200,000 a year are wanted of the small gear that drives a robot vacuum's wheel axle from a bevel gear above it.

Distances run along the axle from the point where the gear axes cross at right angles.

- Mating gear: 24 teeth, module 0.8, 20 degrees, profile shift -0.3, acetal.
- Axle seat: knurled, 3.5 mm across from 6.8 to 10.4, then tapering to 3 mm at 10.9. A collar 4.6 mm across ends at 6.8.
- The gear is fitted over the axle's end, which is 3 mm and knurled for a wheel. That knurl must not cut the bore.
- The axle's bearing has its inner face at 11.2.
- Housing round the gear: 6.7 mm radius.
- Torque: 0.1 N m at stall; 133 rpm.
- Greased, behind a cover close to the floor.

The gear has to slide over one knurl and then grip. A 3.44 mm bore does both: it passes clear over the 3 mm end and presses on the 3.5 mm seat with 0.06 mm of interference. The seat's own knurl bites into the bore and carries the stall torque, which a plain press could lose as the nylon relaxes. The gear stops on the collar at 6.8, which sets the mesh.

Twelve teeth give 2:1. The +0.3 profile shift thickens their roots, which matters at so low a count, and leaves about 0.8 mm of wall between the tooth root and the bore's lead-in at the small end. At stall the teeth carry 100/4 = 25 N.

The outside reaches 5.8 mm radius, 0.9 mm inside the housing. Behind the teeth a 5.8 mm hub runs on to 11.1, so the pinion locates the axle against the bearing's face with 0.1 mm of play.

PA6 is tough under stall shocks and wears well against acetal. It is injection moulded, parted at the back of the teeth.

The model, in CadQuery:

```python
"""Bevel pinion. It passes clear over the wheel's knurl, and is pressed up to the axle's collar; the origin is the cones' apex"""

import math
import cadquery as cq

PRESS = 0.06
LEAD_IN = 0.3
CHEEK = 11.2
BEVEL_MODULE, BEVEL_TEETH, BEVEL_PINION_TEETH = 0.8, 24, 12
PINION_BACK = 10.2
PINION_TOE = 6.8
PINION_SEAT_D = 3.5
BACKLASH = 0.06
SHIFT = 0.3


def slope(degrees):
    return math.tan(math.radians(degrees))


def section(*corners):
    """Half of a round piece's section, through corners (r, z)."""
    return cq.Workplane("XZ").polyline(corners).close()


def bore(d, z0, z1):
    """A parallel hole from its mouth at z0, which has a lead-in, to z1."""
    way, r = math.copysign(1, z1 - z0), d / 2
    shape = section((0, z0), (r + LEAD_IN, z0), (r, z0 + way * LEAD_IN), (r, z1), (0, z1))
    return shape.revolve(360, (0, 0, 0), (0, 1, 0))


def flank(module, teeth, shift):
    """Radius and half angle of a 20 degree involute tooth at its root, its base circle, half way up and its tip."""
    pitch = module * teeth / 2
    base, root, tip = pitch * math.cos(math.radians(20)), pitch - (1.25 - shift) * module, pitch + (1 + shift) * module
    involute = lambda r: math.tan(math.acos(min(base / r, 1))) - math.acos(min(base / r, 1))
    half = (module * (math.pi / 2 + 2 * shift * slope(20)) - BACKLASH) / (2 * pitch) + involute(pitch)
    start = max(base, root + 0.15 * module)
    return [(r, half - involute(r)) for r in (root, start, (start + tip) / 2, tip)]


def bevel_gap(teeth, mate, shift):
    """Two sections through one tooth gap of a straight bevel gear whose apex is the origin."""
    cone, distance = math.atan2(teeth, mate), BEVEL_MODULE * math.hypot(teeth, mate) / 2
    virtual = teeth / math.cos(cone)
    pitch_line = cq.Vector(math.sin(cone), 0, math.cos(cone))

    def point(r, half, way, reach):
        lean, turn = cone + math.atan((r - BEVEL_MODULE * virtual / 2) / distance), way * (math.pi / virtual - half) / math.cos(cone)
        ray = cq.Vector(math.sin(lean) * math.cos(turn), math.sin(lean) * math.sin(turn), math.cos(lean))
        return ray * (reach * distance / ray.dot(pitch_line))

    rows = flank(BEVEL_MODULE, virtual, shift)
    rows.append((rows[-1][0] + BEVEL_MODULE, rows[-1][1]))
    wires = []
    for reach in (0.5, 1.25):
        left, right = ([point(r, half, way, reach) for r, half in rows] for way in (-1, 1))
        wires.append(cq.Wire.assembleEdges([
            cq.Edge.makeLine(right[0], left[0]),
            cq.Edge.makeLine(left[0], left[1]),
            cq.Edge.makeThreePointArc(left[1], left[2], left[3]),
            cq.Edge.makeLine(left[3], left[4]),
            cq.Edge.makeLine(left[4], right[4]),
            cq.Edge.makeLine(right[4], right[3]),
            cq.Edge.makeThreePointArc(right[3], right[2], right[1]),
            cq.Edge.makeLine(right[1], right[0]),
        ]))
    return wires


tip = math.tan(math.atan2(BEVEL_PINION_TEETH, BEVEL_TEETH) + math.atan2(2 * (1 + SHIFT), math.hypot(BEVEL_TEETH, BEVEL_PINION_TEETH)))
heel, toe = 9.2, PINION_TOE
pinion = section(
    (0, toe), (toe * tip, toe), (heel * tip, heel), (heel * tip + 0.03, PINION_BACK),
    (2.9, PINION_BACK), (2.85, CHEEK - 0.1), (0, CHEEK - 0.1),
).revolve(360, (0, 0, 0), (0, 1, 0))

gap = cq.Workplane(obj=cq.Solid.makeLoft(bevel_gap(BEVEL_PINION_TEETH, BEVEL_TEETH, SHIFT), True))
for k in range(BEVEL_PINION_TEETH):
    pinion = pinion.cut(gap.rotate((0, 0, 0), (0, 0, 1), k * 360 / BEVEL_PINION_TEETH))

result = pinion.cut(bore(PINION_SEAT_D - PRESS, toe, CHEEK - 0.1))
```
